Background: an air-driven piston carrying a strong magnet must be stopped softly at both ends of its stroke. The same part is wanted at each end, 6,000 a year in all.
- It is glued to the piston's flat end face, round a 15.5 mm boss. Measure heights from that face.
- At the front it meets a recess 20 mm across whose floor is 0.75 mm away when metal touches metal. A 17.1 mm opening in the middle of that floor brings the air.
- At the rear it meets a flat floor, also 0.75 mm away at metal contact; air enters 6.4 mm from the axis.
- The piston group weighs 33 g and arrives at up to 2.7 m/s. Metal contact should be rare.
- Air at 3.5 bar must reach the whole piston face while it is seated.
- Greased air cylinder, 5 to 60 °C, two million strokes.

The blow is ½ × 0.033 × 2.7² = 0.12 J, to be taken within a fraction of a millimetre, so the ring must be stiff as well as elastic: TPU of 95 Shore A. At 1 mm thick it yields 0.25 mm before metal meets metal. Whether it always absorbs the blow when hot needs a test.

That short travel settles the process. Injection moulding lets the cavity's depth hold the thickness to ±0.05 mm, while sheet stock can vary by much of the 0.25 mm.

The 15.6 mm inside centres the ring on the boss. The 19.5 mm outside leaves 0.25 mm all round in the recess, where the rubber can bulge. A gap 3 mm wide lets air past. A closed ring would seal at the 17.1 mm opening and leave only 80 N at 3.5 bar. Both faces are flat, so one mould serves both ends.

CAD program (OpenSCAD, mm):

```openscad
// Damper.

$fn = 96;

damper_d = 19.5;
damper_id = 15.6;
damper_t = 1;
damper_gap = 3;

module damper() {
    linear_extrude(damper_t)
        difference() {
            circle(d = damper_d);
            circle(d = damper_id);
            translate([-damper_d, -damper_gap / 2])
                square([damper_d, damper_gap]);
        }
}

damper();
```
